- Houses a round headlamp sunk into a slanted body panel, so that the lamp still shines straight ahead.
- The panel stands at 32.5° to the driving direction.
- The lamp is 125 mm across. Its face is centred where its axis meets the panel's inner side, and its stem ends 129 mm behind that point.
- A 3 mm flange behind the panel joins the housing's mouth. A round floor plate, square to the lamp's axis, closes the back and carries the lamp.
- Load: a 0.75 kg lamp, with vibration.
- Rain, mud and washing.
- 40 a year.

A tube laid along the driving direction and cut off along the panel gives this shape with one slanting saw cut. The other end stays square for the floor plate, so the lamp points straight ahead without adjustment.

I take aluminium tube of 150 mm with a 5 mm wall. Its 140 mm bore leaves 7.5 mm all round the lamp, enough for rinsing water but too narrow for a finger, and the wall is thick enough to weld to the flange and floor. On its axis the tube is 123.4 mm long: 129 less the flange's thickness along the slope. The mitre leaves 241 mm on the long side and only 5.5 mm on the short one, so the saw must be set by the axis. The mouth becomes an ellipse of about 261 x 140 mm inside.

CAD program (CadQuery, mm):

```python
"""Lamp bucket. A mitred tube that lies behind the slanted panel and points its lamp straight ahead.

z runs forward on the lamp's axis from the tube's square end, which lies 129 behind the middle of the lamp's face. The short side is at plus x.
"""

import math
import cadquery as cq

Y = cq.Vector(0, 1, 0)
HALF, SKIN = 1180, 2  # half the width; panel thickness
X_SKIN = HALF - SKIN
NOSE_TIP = (720, -720)
CHEEK_ANGLE = math.degrees(math.atan2(X_SKIN - NOSE_TIP[0], -NOSE_TIP[1]))
LAMP_BORE = 140
BUCKET_WALL = 5
BUCKET_FLANGE = 3
BUCKET_DEPTH = 129
BUCKET_LENGTH = BUCKET_DEPTH - BUCKET_FLANGE / math.sin(math.radians(CHEEK_ANGLE))  # on its axis
LAMP_AXIS = cq.Vector(-math.cos(math.radians(CHEEK_ANGLE)), 0, math.sin(math.radians(CHEEK_ANGLE)))  # straight ahead, with x level along the panel and z square out of it
LAMP_UP = Y.cross(LAMP_AXIS)

mitre = cq.Plane(origin=(0, 0, BUCKET_LENGTH), xDir=(0, 1, 0), normal=(LAMP_UP.z, 0, LAMP_AXIS.z))
waste = cq.Workplane(mitre).rect(4 * BUCKET_DEPTH, 4 * BUCKET_DEPTH).extrude(2 * BUCKET_DEPTH)

bucket = (
    cq.Workplane("XY")
    .circle(LAMP_BORE / 2 + BUCKET_WALL)
    .circle(LAMP_BORE / 2)
    .extrude(2 * BUCKET_DEPTH)
    .cut(waste)
)

result = bucket
```
